A spring-loaded catch bolt keeps a rack drawer shut by entering this part, which sits inside the side frame's web. Measured back from the front post and up from the unit's underside, the bolt is 2 mm thick, centred 24.2 up, and has its square holding face 7 back; where it enters the part it reaches 17.7 back, because of its ramp. Its tip stops 1.3 mm beyond the web's inner face, in a clearance slot. The web is flat from 4 to 39.5 up, a slide begins 22 back, and two M3 screws come in through the web at 11 back, 10.25 and 33.25 up. A tug on the drawer puts 100 N on the bolt, towards the front; the bolt snaps in at every closing, and 8,000 parts a year are needed.

The bolt reaches only 1.3 mm past the web's face, too little to hold on the web alone. A 2 mm plate on that face raises the engagement to 3.3 mm.

The plate is 19 x 34.5 mm and ends 0.5 mm before the slide. Its slot, 12 x 6.5 mm, gives the 2 mm bolt 0.9 mm of freedom up and down at its front face, where the slot's end is round, and room behind for the ramp. In front of the slot 3.9 mm of metal is left. With 100 N in the middle of a 6.5 mm span, that strip sees about 163 / 5.1 = 32 MPa, so mild steel is enough.

Two M3 threads are tapped straight into the plate, four turns each, so no nuts are needed beside the slide. It is blanked, drilled and tapped, then tumbled to take off the burrs where the bolt rides, and zinc-plated rather than painted.

The model, in FreeCAD:

```python
"""Strike."""

import FreeCAD as App
import Part
from FreeCAD import Vector

HEIGHT = 43.5
MID = HEIGHT / 2
PLATE = 2
SLIDE_X = 22
BOLT_X = 11
BOLT_W = 8
BOLT_Z = 24.2
SIDES = (1, -1)

STRIKE_SCREWS = [(BOLT_X, MID + s * 11.5) for s in SIDES]

xs = (2.5, SLIDE_X - 0.5)
ys = (4.5, HEIGHT - 4.5)

back = -PLATE / 2
through = Vector(0, PLATE, 0)

# plate with rounded corners
plate = Part.makeBox(xs[1] - xs[0], PLATE, ys[1] - ys[0], Vector(xs[0], back, ys[0]))
corners = [e for e in plate.Edges if abs(e.tangentAt(e.FirstParameter).y) > 0.9]
plate = plate.makeFillet(2, corners)

# bolt slot
r = 6.5 / 2
half = (BOLT_W + 4 - 6.5) / 2
left = BOLT_X + 1.4 - half
right = BOLT_X + 1.4 + half
top_left = Vector(left, back, BOLT_Z + r)
top_right = Vector(right, back, BOLT_Z + r)
bottom_right = Vector(right, back, BOLT_Z - r)
bottom_left = Vector(left, back, BOLT_Z - r)
outline = Part.Wire([
    Part.LineSegment(top_left, top_right).toShape(),
    Part.Arc(top_right, Vector(right + r, back, BOLT_Z), bottom_right).toShape(),
    Part.LineSegment(bottom_right, bottom_left).toShape(),
    Part.Arc(bottom_left, Vector(left - r, back, BOLT_Z), top_left).toShape(),
])
slot = Part.Face(outline).extrude(through)

screws = [
    Part.makeCylinder(1.5, PLATE, Vector(x, back, z), Vector(0, 1, 0))  # tapped M3
    for x, z in STRIKE_SCREWS
]

strike = plate.cut([slot] + screws)

result = strike
Part.show(result)
```
